- Spins with a motor shaft at up to 3,030 rpm; when a pin rises into its path it must stop, while the shaft slips on.
- Datum: the shaft's axis and the star's lower face.
- It rides on a 23 mm journal between two linings, 30 outside and 23.4 bore, pressed together with 66 N.
- Axial room between the linings: 1.5 mm.
- Pin: head 7.95 across, axis 33.5 mm from the shaft's, standing 0.5 mm below the star when held down and 2.5 above its lower face when up.
- Once released, the pin rises 1.7 mm in the first 4.1 ms.
- Housing wall round the star: 32.9 mm radius.
- The pin bears blows up to 0.9 kN.
- 6,000 a year.

The pin must get well into the star's path between two arms. At 3,030 rpm the shaft turns 18° a millisecond. Four arms leave 90°, less 15° for pin and arm, or 4.1 ms, and the pin rises 1.7 mm. Less the 0.5 mm gap, it backs 1.2 of the star's 1.5 mm. With five arms it would rise about 1 mm and back only 0.5.

The arms reach 31.7 mm, 1.2 clear of the wall. They taper from 5 mm at the root to 3, so they are light and spring a little. Each nose is bevelled so that its flat meets the round head. The star then carries 0.12 J, and I estimate the blow at 0.55 kN. That makes about 1.3 GPa near the 4 mm root blends, so the star is hardened C45 and needs an endurance test.

A 31 mm ring covers the linings, and the 23.2 mm bore turns freely on the journal. One compound die blanks bore and outline together, which keeps them concentric.

CAD program (CadQuery, mm):

```python
"""Large brake star."""

import math
import cadquery as cq

STAR_THICKNESS = 1.5
ARM_ROOT, ARM_NECK, ARM_TIP, ARM_NOSE = 5, 3, 1, 1.5  # widths of the star's arms, and the length of the nose whose flats meet the pin
ARM_BLEND, ARM_CORNER = 4, 0.75
STAR_REACH = 1.7
CLUTCH_WALL = 1.5
CLUTCH_PLAY = 0.2  # of star, pressure ring and trim shim on the hub, on the diameter

shaft, star_diameter = 20, 31
motor, arms = 60, 4
star_r = motor / 2 + STAR_REACH
clutch_journal = shaft + 2 * CLUTCH_WALL
star_bore = clutch_journal + CLUTCH_PLAY


def from_axis(edge):
    center = edge.Center()
    return math.hypot(center.x, center.y)


def make_brake_star():
    """Rides on the brake hub between two linings. Its arms are so few that the pin rises by the star's whole thickness between two, at full speed.
    It is light and springy, because the pin stops it dead: with 0.12 J and 0.9 kN at most"""
    ring = star_diameter / 2
    side = [(ring - 0.5, ARM_ROOT / 2), (star_r - ARM_NOSE, ARM_NECK / 2), (star_r, ARM_TIP / 2)]
    arm = cq.Workplane("XY").polyline([(x, -y) for x, y in side] + side[::-1]).close().extrude(STAR_THICKNESS)
    star = cq.Workplane("XY").circle(ring).extrude(STAR_THICKNESS)
    for i in range(arms):
        star = star.union(arm.rotate((0, 0, 0), (0, 0, 1), 360 * i / arms))
    star = star.edges("|Z").filter(lambda e: from_axis(e) < ring + 1).fillet(ARM_BLEND)
    star = star.edges("|Z").filter(lambda e: from_axis(e) > star_r - ARM_NOSE).fillet(ARM_CORNER)
    return star.cut(cq.Workplane("XY").circle(star_bore / 2).extrude(STAR_THICKNESS))


result = make_brake_star()
```
